- Lower half of a toy quadcopter's hollow inner arm, between body hinge and folding elbow.
- Datum: body hinge axis at the seam; x to the elbow at x 32, z up.
- Body: hinge post 5.68 mm at z 0, 5.88 at z -8.1. Slot, floor at z -8.2: each side passes the hinge axis at 8.07 mm at the seam and 7.64 mm at the floor; the +y side runs along x, the -y side splays 25° from it for the swing. A 3 mm stop pin at (7.8, -4.3) reaches z -6.3, with a 0.3 mm lead-in at its tip, and limits the arm's swing to 12° toward -y.
- Outer arm: round root of radius 4.75 above the seam and 4.6 below, z -4.9 to 4.1, bore 7.7 mm, open below. It folds 130° toward +y and must click at both ends. Its click ridges, 114° to each side of its outward direction, reach radius 5.55 at z 2.7 to 4.1.
- Upper half: shell with 0.7 mm walls, and a 3.2 mm post down the elbow axis to z -2.7.
- Four thin leads pass through, laid in from above.
- Loads: 0.34 N·m at the open elbow; 30 N sideways at the elbow.
- 400,000 a year.

It is a thin shell with a hinge at each end and a spring beside the elbow. PA6 suits all three: it is tough, fills 0.7 mm walls and bends repeatedly.

At the elbow a 7.6 mm ring enters the outer arm's bore by 1.9 mm. A 2.4 mm gap in it lets the leads be laid in. A screw from below, through a boss inside the ring, ties the fork to the upper half's post.

The click comes from a grooved finger, 7 mm wide and tapering from 1.9 to 1.5 mm. It stands on the floor beside the root, and low ribs stiffen its foot.

The sides of the fork's window are the fold stops. The open one is solid: 0.34 N·m at about 2.7 mm is 126 N on roughly 3 x 5 mm, or 8 MPa.

At the body, 30 N x 32 / 8.9 = 108 N reaches the stop pin. The floor is thickened to 1.8 mm there, of which 1.5 mm bears below the pin's lead-in: 108 / (3 x 1.5) = 24 MPa.

CAD program (FreeCAD, mm):

```python
"""Inner arm bottom A."""

import math
import FreeCAD as App
import Part
from FreeCAD import Vector

ARM_WALL = 0.7  # arms and pods: nylon fills thinner than ABS, which keeps the mass
THIN = 0.9  # lip under the outer arm, and the web above the screw's head
DRAFT = 1.5  # faces that show
RIB_DRAFT = 0.7  # ribs, bosses and bores
SEAM = 15  # the seam's height in the body, where the hinge post's tip is at SLOT_HIGH; in this program the seam is z 0
CLEAR = 1.55
HEAD_ROOM = 3.0
BOSS = 3.2
FIT = 0.2  # play across a moulded seat
LEAD_IN = 0.3
INNER_ARM = 32
SWING, FOLD = 12, 130
SLOT_HIGH = 22.7
POST_D = 5.5
STOP_PIN, STOP_PIN_AT, STOP_PIN_L = 3, (7.8, -4.3), 1.8  # both stops of a shoulder, 8.9 from its post: 110 N for 30 N at the elbow
RIDGE_HALF_ANGLE = 33
RIDGE_R = 0.2
INNER_HALF, INNER_DOWN, ROOT_R = 7.75, 8.1, 5.5
INNER_TIP, INNER_TIP_HALF, INNER_TIP_BEVEL = 37, 4.2, 4
ROOT_SHOULDERS = (1.5, 7)  # where the root reaches full width on the window's side and on the other
INNER_TAB_X = 13
INNER_VENT = (9, 5.6, 2.8, (19, -2.4))  # in the underside
LIP_END, LIP_HALF = 40.5, 3.5
AXIAL_PLAY, PIVOT_PLAY, SLEEVE_WALL = 0.1, 0.1, 0.6
ROOT_BORE, ROOT_DECK, RING_L, RING_GAP, TIE_SEAT, TIE_JOINT = 7.6, 1.25, 1.9, 2.4, -6.7, -2.7
ELBOW_FINGER = (180 + FOLD / 2, 4.95, (1.5, 1.9), (-5.5, 1.5), 4.1)
ELBOW_FINGER_RIB, FINGER_RAMP = (2.2, 1.9), (0.7, 0.4)  # height and spacing of the ribs at its root; run and rise of its lead-in
ELBOW_RIDGE = (5.55, 4, 2.7, 4.1)
ELBOW_STRUTS = ((-50, 3.2), (15, 1.6), (95, 1.2))  # bearing, thickness
STOP_BLOCK_X = 1.2  # from here on the lower cheek is solid, where the open arm bears on it
FORK_RIB = (15, 4.2, 0.9)  # backs the window's sill: from x, at y, thickness
OUTER_HALF, OUTER_UP, OUTER_DOWN, OUTER_STEP = 4.75, 4.1, 4.9, 0.15  # the step is the seam along its sides


def slope(degrees):
    return math.tan(math.radians(degrees))


def polar(radius, degrees, about=(0, 0)):
    return about[0] + radius * math.cos(math.radians(degrees)), about[1] + radius * math.sin(math.radians(degrees))


def row_of(ways, pitch):
    return [(k - (ways - 1) / 2) * pitch for k in range(ways)]


def oblong(x0, x1, y0, y1, r=0):
    return [(x0, y0, r), (x1, y0, r), (x1, y1, r), (x0, y1, r)]


def centred(w, h, r=0, at=(0, 0)):
    return oblong(at[0] - w / 2, at[0] + w / 2, at[1] - h / 2, at[1] + h / 2, r)


def outline(corners, z=0, inset=0, least=0.2):
    """A closed wire at height z through corners (x, y, radius), set in all round; a rounded corner keeps the radius least."""
    if sum(a[0] * b[1] - b[0] * a[1] for a, b in zip(corners, [*corners[1:], corners[0]])) < 0:
        corners = corners[::-1]
    points, bends, edges = [Vector(c[0], c[1], z) for c in corners], [], []
    for k, p in enumerate(points):
        a, b = (p - points[k - 1]).normalize(), (points[(k + 1) % len(points)] - p).normalize()
        turn, inward = math.atan2(a.cross(b).z, a.dot(b)), Vector(-a.y - b.y, a.x + b.x, 0)
        way, tip = math.copysign(1, turn), p + inward * (inset / (1 + a.dot(b)))
        r = max(corners[k][2] - way * inset, least) if len(corners[k]) > 2 and corners[k][2] else 0
        reach = r * math.tan(abs(turn) / 2)
        inward.normalize()
        bends.append((tip - a * reach, tip + inward * (way * r * (1 / math.cos(turn / 2) - 1)), tip + b * reach))
    for (start, middle, end), following in zip(bends, [*bends[1:], bends[0]]):
        if (end - start).Length > 1e-6:
            edges.append(Part.Arc(start, middle, end).toShape())
        if (following[0] - end).Length > 1e-6:
            edges.append(Part.LineSegment(end, following[0]).toShape())
    return Part.Wire(edges)


def tapered(corners, *levels):
    """A solid through one outline at several levels (z, inset)."""
    return Part.makeLoft([outline(corners, z, inset) for z, inset in sorted(levels)], True, True)


def drafted(corners, wide, narrow, inset=0, draft=DRAFT):
    """A prism that has its outline at the height wide and leans in toward the height narrow."""
    return tapered(corners, (wide, inset), (narrow, inset + abs(narrow - wide) * slope(draft)))


def rib(corners, tip, root, draft=RIB_DRAFT):
    """A prism that has its outline at its tip and thickens toward its root."""
    return drafted(corners, tip, root, draft=-draft)


def slab(corners, z0, z1):
    return Part.Face(outline(corners, z0)).extrude(Vector(0, 0, z1 - z0))


def pin(d, at, z0, z1):
    return Part.makeCylinder(d / 2, abs(z1 - z0), Vector(*at, min(z0, z1)))


def cone(at, z0, d0, z1, d1):
    (z0, d0), (z1, d1) = sorted([(z0, d0), (z1, d1)])
    return Part.makeCone(d0 / 2, d1 / 2, z1 - z0, Vector(*at, z0))


def peg(d, at, tip, root, draft=RIB_DRAFT):
    """A boss or core pin of diameter d at its tip."""
    return cone(at, tip, d, root, d + 2 * abs(tip - root) * slope(draft))


def turned(shape, degrees, at=(0, 0)):
    """The shape turned about the z axis, then moved to at."""
    return shape.rotated(Vector(0, 0, 0), Vector(0, 0, 1), degrees).translated(Vector(*at, 0))


def tangent_at(x, radius, point):
    """The y at which the line from a point above a circle about the origin, touching it, crosses the upright tangent at x."""
    angle = math.atan2(point[1], point[0]) - math.copysign(math.acos(radius / math.hypot(*point)), x)
    return (radius - x * math.cos(angle)) / math.sin(angle)


def v_apex(tip):
    """Where the flanks of a ridge with a rounded tip would meet."""
    return tip + RIDGE_R / math.sin(math.radians(RIDGE_HALF_ANGLE)) - RIDGE_R


def finger_section(size, thickness):
    """Along +x from its hinge. Its narrow side is bevelled behind, to clear the wall that it stands by, and in front, to lead the ridge in."""
    _, face, _, (low, high), _ = size
    back, (run, rise) = face + thickness, FINGER_RAMP
    narrow = [(back, high - 1), (back - 0.45, high), (face + rise, high), (face, high - run)]
    return [(face, low, 0.3), (back, low, 0.3), *narrow]


def finger(size, ridge_size, root):
    """A tapered detent finger with one groove, which stands beside a hinge at the origin."""
    bearing, face, (thin, thick), _, top = size
    apex, lean = v_apex(ridge_size[0]), (top - root) * slope(RIB_DRAFT)
    half = (apex - face) * slope(RIDGE_HALF_ANGLE)
    groove = [(face, half), (apex, 0, RIDGE_R + 0.05), (face, -half)]
    blade = Part.makeLoft([outline([*finger_section(size, thick - 2 * lean), *groove], root, -lean),
                           outline([*finger_section(size, thin), *groove], top)], True, True)
    return turned(blade, bearing)


def spigot(d, at, tip, root, draft):
    """A round pin with a lead-in at its tip."""
    neck = tip + math.copysign(LEAD_IN, root - tip)
    return cone(at, tip, d - 2 * LEAD_IN, neck, d).fuse(peg(d, at, neck, root, draft))


INNER_PLAN = [(-ROOT_R, -tangent_at(-ROOT_R, ROOT_R, (ROOT_SHOULDERS[1], INNER_HALF)), ROOT_R), (ROOT_SHOULDERS[1], -INNER_HALF, 3),
              (INNER_TIP - INNER_TIP_BEVEL, -INNER_HALF, 2), (INNER_TIP, -INNER_TIP_HALF, 2), (INNER_TIP, INNER_TIP_HALF, 2),
              (INNER_TIP - INNER_TIP_BEVEL, INNER_HALF, 2),
              (ROOT_SHOULDERS[0], INNER_HALF, 2), (-ROOT_R, tangent_at(-ROOT_R, ROOT_R, (ROOT_SHOULDERS[0], INNER_HALF)), ROOT_R)]
ELBOW = (INNER_ARM, 0)
WINDOW_DOWN = -OUTER_DOWN - AXIAL_PLAY


def inner_arm_body(inset=0):
    """The bottom; set in by a wall, the room in it."""
    return tapered(INNER_PLAN, (0, inset), (inset / 2 + 0.5 - INNER_DOWN, inset + 0.2), (inset - INNER_DOWN, 0.7 + inset / 2 + 0.2 * bool(inset)))


def elbow_window():
    """What the outer arm sweeps out of the fork; its two sides are the elbow's stops."""
    half = OUTER_HALF + 0.02 - OUTER_STEP
    folded = lambda s: polar(s, FOLD, polar(half, FOLD + 90, ELBOW))
    return drafted([(INNER_ARM, -half), (INNER_ARM + 16, -half), (INNER_ARM + 16, 16), folded(24), folded(0)], 1, WINDOW_DOWN, -slope(DRAFT))


def sleeve(z):
    """The bore that follows the shoulder post's draft, from the seam to z."""
    d = lambda height: POST_D + PIVOT_PLAY + 2 * (SLOT_HIGH - LEAD_IN - SEAM - height) * slope(RIB_DRAFT)
    return cone((0, 0), 0, d(0), z, d(z))


def arm_ribs(root):
    """The sleeve that keeps the leads off the shoulder post, and the rib that backs the sill of the elbow's window"""
    start, y, thickness = FORK_RIB
    tube = peg(POST_D + PIVOT_PLAY + 2 * SLEEVE_WALL + 0.3, (0, 0), 0, root)
    sill = rib(oblong(start, INNER_ARM + 3.5, y - thickness / 2, y + thickness / 2), WINDOW_DOWN, root)
    return [tube, sill.common(inner_arm_body(ARM_WALL / 2))]


def elbow_struts(z, root, hub):
    """The struts that tie the pivot to the open arm's stop and to the sill"""
    struts = [turned(rib(oblong(hub / 2, INNER_HALF, -w / 2, w / 2), z, root), bearing, ELBOW) for bearing, w in ELBOW_STRUTS]
    room = inner_arm_body(ARM_WALL / 2).common(slab(oblong(0, INNER_TIP, -INNER_HALF, FORK_RIB[1]), -INNER_DOWN, 0))
    return [strut.common(room) for strut in struts]


def stop_slot():
    """What the stop pin sweeps out of the arm's floor."""
    reach, start = math.hypot(*STOP_PIN_AT), math.degrees(math.atan2(STOP_PIN_AT[1], STOP_PIN_AT[0]))
    across, travel, half = STOP_PIN + 2 * FIT, 2 * reach * math.sin(math.radians(SWING / 2)), math.radians(SWING / 2)
    slot = slab(centred(across, STOP_PIN + travel + 0.04, STOP_PIN / 2, (reach * math.cos(half), 0)), -INNER_DOWN - 1, STOP_PIN_L + 1 - INNER_DOWN)
    return turned(slot, start + SWING / 2)


floor, inside = ARM_WALL / 2 - INNER_DOWN, inner_arm_body(ARM_WALL / 2)
bottom = inner_arm_body()
bottom = bottom.fuse(slab(oblong(INNER_TIP - 1.5, LIP_END, -LIP_HALF, LIP_HALF, 1), WINDOW_DOWN - THIN, WINDOW_DOWN))  # lip under the outer arm
bottom = bottom.cut(inner_arm_body(ARM_WALL))
bottom = bottom.fuse(rib(oblong(INNER_ARM + STOP_BLOCK_X, INNER_TIP, -INNER_HALF, 0.5 - OUTER_HALF), 0, floor).common(inside))
bottom = bottom.cut(elbow_window())
bottom = bottom.fuse(arm_ribs(floor))
x, y = STOP_PIN_AT  # pad round the shoulder's stop pin
bottom = bottom.fuse(slab(oblong(x - 2.6, x + 3.3, -INNER_HALF, y + 4.2, 2), floor, STOP_PIN_L - INNER_DOWN).common(inside))
bottom = bottom.cut([sleeve(-INNER_DOWN), stop_slot()])

# ring that enters the outer arm's root from below, and the boss of the screw that ties the fork
top = RING_L - OUTER_DOWN
ring = ROOT_BORE + 2 * (OUTER_UP - ROOT_DECK + OUTER_DOWN - RING_L) * slope(0.55) - PIVOT_PLAY
gap = slab(oblong(INNER_ARM - ring, INNER_ARM, -RING_GAP / 2, RING_GAP / 2), ARM_WALL - INNER_DOWN, 0)
bottom = bottom.fuse(spigot(ring, ELBOW, top, floor, 0.55).cut([peg(ring - 2 * ARM_WALL - 0.1, ELBOW, floor, top + 0.1), gap]))
bottom = bottom.fuse(elbow_struts(WINDOW_DOWN, floor, ring - ARM_WALL))
bottom = bottom.fuse([peg(BOSS, ELBOW, TIE_JOINT, floor), peg(ring - ARM_WALL, ELBOW, TIE_SEAT + THIN, floor).cut(gap),
                      peg(HEAD_ROOM + 2 * ARM_WALL, ELBOW, TIE_SEAT + THIN, floor)])
bottom = bottom.cut([peg(HEAD_ROOM, ELBOW, TIE_SEAT, -INNER_DOWN - 1), pin(CLEAR, ELBOW, TIE_SEAT, TIE_JOINT)])

for side in (1, -1):  # ribs that locate the top
    bottom = bottom.fuse(rib(oblong(INNER_TAB_X, INNER_TAB_X + ARM_WALL, side * (INNER_HALF - 2.2), side * (INNER_HALF - 0.6)), 0, floor))
    bottom = bottom.fuse(slab(oblong(INNER_TAB_X, INNER_TAB_X + ARM_WALL, side * (INNER_HALF - 2.2), side * (INNER_HALF - ARM_WALL - FIT / 2)), 0, 1.2))
bottom = bottom.cut(slab(centred(*INNER_VENT), -INNER_DOWN, 2 - INNER_DOWN))
bottom = bottom.fuse(finger(ELBOW_FINGER, ELBOW_RIDGE, floor).translated(Vector(*ELBOW, 0)))

# two low ribs tie the finger's root to the ring and to the side wall
height, spacing = ELBOW_FINGER_RIB
ties = [rib(oblong((ring - ARM_WALL) / 2 - 0.2, INNER_HALF + 2, y - ARM_WALL / 2, y + ARM_WALL / 2), ARM_WALL - INNER_DOWN + height, floor)
        for y in row_of(2, spacing)]
bottom = bottom.fuse([turned(tie, ELBOW_FINGER[0], ELBOW).common(inside) for tie in ties])

result = bottom.removeSplitter()
Part.show(result)
```
